- Opens one pair of thread tension discs on a sewing machine when the foot is lifted. Seven per machine, 2,100 a year.
- Carried by a sliding plate, 3 mm thick, with a reamed 3.00 mm hole. This plate lies behind a fixed 4 mm plate, must stay close to it and slides 2.5 mm.
- Passes through a slot 4.2 mm wide in the fixed plate.
- Discs: 25 mm in diameter, touching in a plane 6.5 mm in front of the fixed plate. From 10 mm radius outward each flares away, by 1.2 mm at the rim.
- The stud's axis is 16.4 mm from the discs' centre at rest and 14.0 mm when lifted. At rest it must not touch them; lifted, it should part them by at least 0.5 mm.
- The disc spring pushes back with less than 20 N.

The stud does three jobs along its length, and each gets its own diameter. The tail is 3.02 mm, pressed into the sliding plate. Next comes a 4 mm body that guides the plate in the 4.2 mm slot. It is 4.2 mm long, and a 7 mm collar in front of it holds the two plates together with 0.2 mm of play. The sliding plate needs no other guide.

The head is 7 mm across and 1 mm thick. At rest its edge is 12.9 mm from the discs' centre, just outside their rim. Lifted, it reaches in to 10.5 mm and wedges the front disc about 0.6 mm off the rear one.

The neck behind the head is only 2.8 mm, because it must pass the rear disc's rim, which it clears by about 0.1 mm.

All of this is round, so it is turned in one piece from free-cutting steel bar and nickel-plated.

CAD program (FreeCAD, mm):

```python
"""Release stud."""

import FreeCAD as App
import Part
from FreeCAD import Vector

PLATE = 3
SHEET = 1.5
GAP = 0.2
SUPPORT = 4


def make_release_stud():
    """Pressed into the sliding plate, it slides in the fixed plate, and its head wedges the front disc of a pair off the rear one.
    z = 0 is the front of the sliding plate, 0.1 mm behind the fixed plate in the middle of their play, and z points toward the discs."""
    collar, head = SUPPORT + GAP, SUPPORT + SHEET + 5
    points = [
        (0, -PLATE), (1.3, -PLATE), (1.51, 0.3 - PLATE), (1.51, 0), (2, 0), (2, collar),
        (3.5, collar), (3.5, collar + 1.5), (1.4, collar + 1.5), (1.4, head),
        (3.5, head), (3.5, head + 1), (0, head + 1),
    ]
    profile = Part.makePolygon([Vector(x, 0, z) for x, z in points + points[:1]])
    return Part.Face(profile).revolve(Vector(0, 0, 0), Vector(0, 0, 1), 360)


result = make_release_stud()
Part.show(result)
```
